- Turns a servo's angle sensor with its output gear. Any free play here becomes an error in position.
- Datum: closed end of a socket in the steel gear, on the axis, measured toward the open end.
- Socket: 3.4×5.0 mm, corners R0.8, 2.6 deep.
- Sensor shaft: 3.0 across, with two flats that leave a blade 1.5 thick. The blade runs from 0.3 to 2.6; below that the shaft is round. Its thickness lies along the socket's 3.4 side.
- The blade is pushed in blind when the gear is lowered, and must pull out again by hand.
- Load: only the sensor's friction.
- -10 to 55 °C, some grease; 200,000 a year.

The fit has to be free of play on both sides, yet come apart by hand on one. So the piece grips the socket firmly and the blade lightly. Acetal suits this: it springs, slides well and tolerates grease.

The outline is 3.44 x 5.04, which presses the corners into the socket. Between the corners the long sides are cut back 0.15 from the socket wall. That leaves them free to flex as beams 0.8 thick beside the slot.

The slot is 1.48 wide for the 1.5 blade, so the sides spring onto it. The push needed is estimated at 15 N, to be tested. Lead-ins 0.4 deep at both ends guide the blade in and let the coupler go in either way up. At 2.4 high it ends 0.2 short of the round part of the shaft.

The part in CadQuery (millimetres):

```python
"""Coupler. Its corners grip the socket. Its sides are relieved, so that they spring on the sensor's blade: a push of about 15 N, and no play."""

import cadquery as cq

lead_in = 0.3
press = 0.02  # interference: on each side in the socket, and in all on the blade
socket_l = 5.0
socket_w = 3.4
socket_r = 0.8
coupler_h, coupler_slot_l, coupler_relief, slot_lead_in = 2.4, 3.6, 0.15, 0.4
blade_t = 1.5

slot, mouth = blade_t - press, blade_t - press + 2 * slot_lead_in
coupler = (
    cq.Workplane("XY")
    .box(socket_w + 2 * press, socket_l + 2 * press, coupler_h, centered=(True, True, False))
    .edges("|Z")
    .fillet(socket_r + press)
    .faces("|Z")
    .edges()
    .chamfer(lead_in)
)
reliefs = (
    cq.Workplane("XY")
    .rarray(socket_w + 1 - 2 * coupler_relief, 1, 2, 1)
    .rect(1, socket_l - 2 * socket_r)
    .extrude(coupler_h)
)
blade_slot = (
    cq.Workplane("XZ")
    .polyline(
        [
            (-mouth / 2, 0),
            (mouth / 2, 0),
            (slot / 2, slot_lead_in),
            (slot / 2, coupler_h - slot_lead_in),
            (mouth / 2, coupler_h),
            (-mouth / 2, coupler_h),
            (-slot / 2, coupler_h - slot_lead_in),
            (-slot / 2, slot_lead_in),
        ]
    )
    .close()
    .extrude(coupler_slot_l / 2, both=True)
)

result = coupler.cut(reliefs).cut(blade_slot)
```
